The middle of a micro servo's three-part case holds the motor and sets the gear centres. Sizes in mm from the middle of the base, z up.
- Motor: 10 across, 8 over flats facing ±x, axis x −6.2, front z 14.95, inserted from below; a 3 mm bush centres it.
- Steel pins: 1 × 12 at x −0.6, top z 26.1, in a socket that places the upper cover; 1.5 × 14 at x 5.4, top z 24.2. The second takes up to 45 N at z 22.7, mostly toward ±y, and on its end any downward push on the output gear.
- The first pin's 9.56 wheel starts at z 16.2, with stubs 0.35 below it at radius 2.8. The second's starts at z 17.4.
- Covers, 22.8 × 12.3, meet it at z 16 and z 5. Their 1.05 pegs, 1.2 long, stand at ±(10.15, 4.85); 1 mm screws pass the other corners.
- Three 1.1 cores leave at +x through the lower cover's notch: floor z 1.05, 6.2 wide at z 5, sides closing 3°.
- 300,000 yearly; no mould slides.

The gear centres depend on the motor's bush and both pins, so one ABS moulding holds all three.

The thick pin is the hard case. Its seat runs from z 10.2 to 17.3. With 45 N at z 22.7 the peak pressure is about 36 MPa, against some 40 that ABS stands; a 2 mm seat would see about 300. Webs 4 mm deep brace its boss to the walls. The boss is hollowed where the first wheel passes, which leaves 0.35 mm beside the pin, on the side that the load hardly presses. Three crushed lands grip each pin at its foot.

A ring groove, 0.3 mm deep, clears the wheel's stubs. The motor's pocket is drafted, so six straight ribs do the gripping, each crushed 0.05 mm.

One lower peg has a round hole. The other three have slots with 0.12 mm each way for shrinkage. A tongue fills the notch and leaves a 0.85 mm slot that pinches the cores. It needs no slide.

The model, in FreeCAD:

```python
"""Middle case."""

import math

import FreeCAD as App
import Part
from FreeCAD import Vector

LENGTH, WIDTH = 22.8, 12.3  # at the upper seam; draft brings the middle case to 23 x 12.5 at its foot
CORNER = 0.7
WALL, DRAFT, INSIDE_R, FLOOR_R = 1.05, 0.5, 0.35, 0.3
LOW_SEAM = 5
DECK = 16
POST_X, POST_Y, POST_R, POST_CORNER = 10.15, 4.85, 1.25, 0.6  # corner posts
SCREW_CORNERS = [(POST_X, -POST_Y), (-POST_X, POST_Y)]
PEG_CORNERS = [(POST_X, POST_Y), (-POST_X, -POST_Y)]
PEG_D = 1.05
PEG_LONG = 1.2
PEG_TRAVEL, PEG_SLOT_DEEP = 0.12, 1.4  # a peg's room each way in a slot along the diagonal, toward the gear pin, which takes up the shrinkage
SCREW_HOLE = 1.1
TONGUE_WIDE = 6
TONGUE_LEAN = 3
LEAD_SLOT = 0.85  # high; it squeezes the cores by a fifth as their strain relief
LEAD_IN, SMALL_LEAD_IN = 0.3, 0.1  # the small one where a wall has no room for more
MESH_1_CENTRES, MESH_1_WHEEL_TIP = 5.6, 9.56
MESH_4_CENTRES = 6
OUTPUT_X = 5.4
PIN_X = OUTPUT_X - MESH_4_CENTRES
MOTOR_X = PIN_X - MESH_1_CENTRES
PIN_D = 1
PIN_Z = 14.1
OUTPUT_PIN_D = 1.5
OUTPUT_PIN_Z = 10.2
PIN_PRESS, LAND_LONG = 0.01, 1.2  # all that ABS springs back from; three crushed lands at the floor grip where the bore comes out wide
SEAT_PLAY = 0.02
END_PLAY = 0.1
BOSS_WALL, BOSS_ROOM, WEB_DEEP = 1, 0.12, 4  # bosses round the pins, their gap to the first gear, and the webs that brace them under the deck
GEAR_1_Z = 16.2
GEAR_2_Z = 17.4
GATE_R = 2.8
GATE_WELL = 1.3
GATE_TRACK_DEEP = 0.3  # a ring groove in the deck clears the stubs that the gates leave under the first wheel
MOTOR_D = 10
MOTOR_FLATS = 8
MOTOR_Z = DECK - WALL  # the can's front bears on the deck
BUSH_D = 3
POCKET_PLAY, POCKET_R = 0.1, 0.5  # a side, at the pocket's floor, whose corner is as round as the can's front edge
CRUSH_D, CRUSH_LONG, CRUSH = 0.7, 5.5, 0.05  # six straight ribs grip the can, each crushed this far
CORE_PITCH = 1.15
Z_AXIS = Vector(0, 0, 1)


def lean(height, angle=DRAFT):
    """What the draft takes off a side over this height."""
    return height * math.tan(math.radians(angle))


def joined(arcs):
    """A closed wire of these arcs, in order, with straight lines between them."""
    edges = []
    for arc, following in zip(arcs, arcs[1:] + arcs[:1]):
        edges += [arc, Part.makeLine(arc.Vertexes[-1].Point, following.Vertexes[0].Point)]
    return Part.Wire(edges)


def rectangle(length, width, corner, x, y, z):
    a, b = length / 2 - corner, width / 2 - corner
    centres = [Vector(x + i * a, y + j * b, z) for i, j in ((1, 1), (-1, 1), (-1, -1), (1, -1))]
    if not corner:
        return Part.makePolygon(centres + centres[:1])
    return joined([Part.makeCircle(corner, c, Z_AXIS, 90 * i, 90 * i + 90) for i, c in enumerate(centres)])


def drafted_block(length, width, start, end, corner=0, x=0, y=0, angle=DRAFT):
    """A block from height start to height end, toward which it narrows by the draft."""
    off = lean(abs(end - start), angle)
    wires = [
        rectangle(length, width, corner, x, y, start),
        rectangle(length - 2 * off, width - 2 * off, corner - off if corner else 0, x, y, end),
    ]
    if end < start:
        wires.reverse()
    return Part.makeLoft(wires, True, True)


def drafted_disc(r, start, end, x=0, y=0, angle=DRAFT):
    """A round body from height start to height end, toward which it narrows by the draft."""
    (low, r_low), (high, r_high) = sorted([(start, r), (end, r - lean(abs(end - start), angle))])
    return Part.makeCone(r_low, r_high, high - low, Vector(x, y, low))


def drafted_motor(grown, start, end, angle=DRAFT):
    """The motor's section, grown by this much at height start, as a body that narrows toward height end."""
    can = drafted_disc(MOTOR_D / 2 + grown, start, end, MOTOR_X, 0, angle)
    return can.common(drafted_block(MOTOR_FLATS + 2 * grown, 2 * MOTOR_D, start, end, 0, MOTOR_X, 0, angle))


def is_sharp(body, edge):
    point = edge.valueAt((edge.FirstParameter + edge.LastParameter) / 2)
    faces = [face for face in body.Faces if any(edge.isSame(other) for other in face.Edges)]
    normals = [face.normalAt(*face.Surface.parameter(point)) for face in faces]
    return math.degrees(normals[0].getAngle(normals[-1])) > 10


def is_upright(edge):
    return abs(edge.tangentAt((edge.FirstParameter + edge.LastParameter) / 2).z) > 0.9


def room(start, end, grown, ribs):
    """The room inside the walls and corner posts, from a seam at height start to its floor at height end; ribs stand on that floor, rounded in."""
    off = lean(end - start)
    right = LENGTH / 2 - WALL + grown
    hollow = drafted_block(right - MOTOR_X, WIDTH - 2 * WALL + 2 * grown, start, end, x=(right + MOTOR_X) / 2)
    size = 4 * POST_R + 2 * off
    posts = [
        drafted_block(size, size, end, start, POST_CORNER + off, POST_X + POST_R, side * (POST_Y + POST_R))
        for side in (-1, 1)
    ]
    partition = drafted_motor(WALL + LEAD_IN + off, end, start)
    for body in posts + [partition] + ribs:
        hollow = hollow.cut(body)
    hollow = hollow.removeSplitter()
    hollow = hollow.makeFillet(INSIDE_R, [e for e in hollow.Edges if is_upright(e) and is_sharp(hollow, e)])
    return hollow.makeFillet(FLOOR_R, [e for e in hollow.Edges if abs(e.CenterOfMass.z - end) < 1e-4])


def mouth(d, z, way, size=LEAD_IN, x=0, y=0):
    """The lead-in of a hole of diameter d that opens at height z, up (way 1) or down (-1)."""
    radii = (d / 2, d / 2 + size)[::way]
    return Part.makeCone(*radii, size, Vector(x, y, z - size if way > 0 else z))


def tongue():
    """The face of the tongue, seen along x; its sides close in downward."""
    foot, slope = WALL, lean(LOW_SEAM - WALL, TONGUE_LEAN)
    half = TONGUE_WIDE / 2
    points = [(-half, LOW_SEAM), (-half + slope, foot), (half - slope, foot), (half, LOW_SEAM), (-half, LOW_SEAM)]
    return Part.Face(Part.makePolygon([Vector(0, y, z) for y, z in points]))


def crush_rib():
    """A round rib that hangs from z = 0, with a long lead-in."""
    rib = Part.makeCylinder(CRUSH_D / 2, CRUSH_LONG, Vector(0, 0, -CRUSH_LONG))
    tip = Part.makeCone(CRUSH_D / 8, CRUSH_D / 2, CRUSH_LONG / 4, Vector(0, 0, -CRUSH_LONG * 5 / 4))
    return rib.fuse(tip).removeSplitter()


def peg_slot(d, z, way):
    """A slot of width d for a cover's peg, with its lead-in; it opens at height z, up (way 1) or down (-1)."""
    def plan(width, height):
        return joined([
            Part.makeCircle(width / 2, Vector(PEG_TRAVEL, 0, height), Z_AXIS, -90, 90),
            Part.makeCircle(width / 2, Vector(-PEG_TRAVEL, 0, height), Z_AXIS, 90, 270),
        ])

    hole = Part.makeLoft([plan(d, z), plan(d - 2 * lean(PEG_SLOT_DEEP), z - way * PEG_SLOT_DEEP)], True, True)
    lead = Part.makeLoft(
        [plan(d - SEAT_PLAY + 2 * SMALL_LEAD_IN, z), plan(d - SEAT_PLAY, z - way * SMALL_LEAD_IN)], True, True
    )
    slot = hole.fuse(lead).removeSplitter()
    return slot.rotated(Vector(0, 0, 0), Z_AXIS, math.degrees(math.atan2(POST_Y, POST_X)))


def make_middle_case():
    grown, under = lean(DECK - LOW_SEAM), DECK - WALL
    pins = ((PIN_X, PIN_D, PIN_Z, GEAR_1_Z), (OUTPUT_X, OUTPUT_PIN_D, OUTPUT_PIN_Z, GEAR_2_Z))
    case = drafted_block(LENGTH + 2 * grown, WIDTH + 2 * grown, LOW_SEAM, DECK, CORNER + grown)

    # room behind the motor's partition; webs under the deck take the pins' moments and the output gear's downward push from their bosses to the walls
    web = WALL + 2 * lean(WEB_DEEP)
    partition, end = MOTOR_X + MOTOR_FLATS / 2 + WALL, LENGTH / 2 - WALL / 2
    webs = [
        drafted_block(web, WIDTH - WALL, under, under - WEB_DEEP, x=OUTPUT_X),
        drafted_block(end - partition, web, under, under - WEB_DEEP, x=(partition + end) / 2),
    ]
    bosses = [drafted_disc(d / 2 + BOSS_WALL, under, floor - WALL, x) for x, d, floor, _ in pins]
    case = case.cut(room(LOW_SEAM, under, grown, webs + bosses)).removeSplitter()

    # motor pocket: drafted and clear of the can, with a lead-in; only its straight crush ribs grip
    at_mouth = POCKET_PLAY + lean(MOTOR_Z - LOW_SEAM)
    pocket = drafted_motor(at_mouth, LOW_SEAM, MOTOR_Z)
    pocket = pocket.makeFillet(POCKET_R, [e for e in pocket.Edges if abs(e.CenterOfMass.z - MOTOR_Z) < 1e-4])
    case = case.cut(pocket)
    case = case.cut(drafted_motor(at_mouth + SMALL_LEAD_IN, LOW_SEAM, LOW_SEAM + LEAD_IN, 25)).removeSplitter()
    off = CRUSH_D / 2 - CRUSH
    places = [(i * (MOTOR_FLATS / 2 + off), j * MOTOR_FLATS / 4) for i in (-1, 1) for j in (-1, 1)]
    places += [(0, -MOTOR_D / 2 - off), (0, MOTOR_D / 2 + off)]
    for x, y in places:
        case = case.fuse(crush_rib().translated(Vector(MOTOR_X + x, y, MOTOR_Z)))
    case = case.removeSplitter()
    case = case.cut(Part.makeCylinder((BUSH_D + SEAT_PLAY) / 2, WALL, Vector(MOTOR_X, 0, MOTOR_Z)))
    case = case.cut(mouth(BUSH_D + SEAT_PLAY, MOTOR_Z, -1, 2 * SMALL_LEAD_IN, MOTOR_X))

    # each pin's boss rises over the deck and carries the lowest gear
    for x, d, floor, gear in pins:
        top = gear - END_PLAY
        case = case.fuse(drafted_disc(d / 2 + BOSS_WALL, DECK, top, x)).removeSplitter()
        case = case.cut(Part.makeCylinder((d - PIN_PRESS) / 2, top - floor, Vector(x, 0, floor)))
        case = case.cut(mouth(d - PIN_PRESS, top, 1, SMALL_LEAD_IN, x))
        r = 2 * (d / 2 - CRUSH)
        corners = [
            Vector(x + r * math.cos(math.radians(a)), r * math.sin(math.radians(a)), floor) for a in (0, 120, 240)
        ]
        triangle = Part.Face(Part.makePolygon(corners + corners[:1])).extrude(Vector(0, 0, LAND_LONG))
        lands = Part.makeCylinder(d / 2 + CRUSH, LAND_LONG, Vector(x, 0, floor)).cut(triangle)
        case = case.fuse(lands).removeSplitter()

    # the output's boss is hollowed where gear 1 passes; the tooth forces press the pin mostly toward ±y, and a little away from the hollow
    passage = Part.makeCylinder(MESH_1_WHEEL_TIP / 2 + BOSS_ROOM, GEAR_2_Z - DECK, Vector(PIN_X, 0, DECK))
    around = Part.makeCylinder(OUTPUT_PIN_D + BOSS_WALL, GEAR_2_Z - DECK, Vector(OUTPUT_X, 0, DECK))
    case = case.cut(passage.common(around)).removeSplitter()

    # ring groove in which the first gear's gate stubs pass
    r, middle = GATE_TRACK_DEEP, PIN_X + GATE_R
    half = GATE_WELL / 2 - r
    groove = joined([
        Part.Arc(
            Vector(middle + side * half, 0, DECK - side * r),
            Vector(middle + side * (half + r), 0, DECK),
            Vector(middle + side * half, 0, DECK + side * r),
        ).toShape()
        for side in (1, -1)
    ])
    case = case.cut(Part.Face(groove).revolve(Vector(PIN_X, 0, 0), Z_AXIS, 360)).removeSplitter()

    # holes for the screws and the covers' pegs, drafted from both ends
    waist = (LOW_SEAM + DECK) / 2
    screw_hole, peg_hole = SCREW_HOLE + 2 * lean(DECK - waist), PEG_D + SEAT_PLAY + 2 * lean(PEG_LONG)
    for corners, d in ((SCREW_CORNERS, screw_hole), (PEG_CORNERS, peg_hole)):
        for x, y in corners:
            for z, way in ((LOW_SEAM, -1), (DECK, 1)):
                case = case.cut(drafted_disc(d / 2, z, waist, x, y))
                case = case.cut(mouth(d - SEAT_PLAY, z, way, SMALL_LEAD_IN, x, y))
    case = case.removeSplitter()

    # one round fit places each cover, the gear pin above and a peg below; the other pegs stand in slots and keep it from turning
    for corners, z, way in ((PEG_CORNERS, DECK, 1), (PEG_CORNERS[:1], LOW_SEAM, -1)):
        for x, y in corners:
            case = case.cut(peg_slot(peg_hole, z, way).translated(Vector(x, y, 0)))
    case = case.removeSplitter()

    # tongue, with the slot that pinches the lead
    tab = drafted_block(WALL, WIDTH, LOW_SEAM, 0, x=LENGTH / 2 + grown - WALL / 2)
    tab = tab.common(tongue().extrude(Vector(LENGTH, 0, 0)))
    wide = 3 * CORE_PITCH + LEAD_IN
    tab = tab.cut(Part.makeBox(4 * WALL, wide, LEAD_SLOT, Vector(LENGTH / 2 - 2 * WALL, -wide / 2, WALL)))
    return case.fuse(tab).removeSplitter()


result = make_middle_case()
Part.show(result)
```
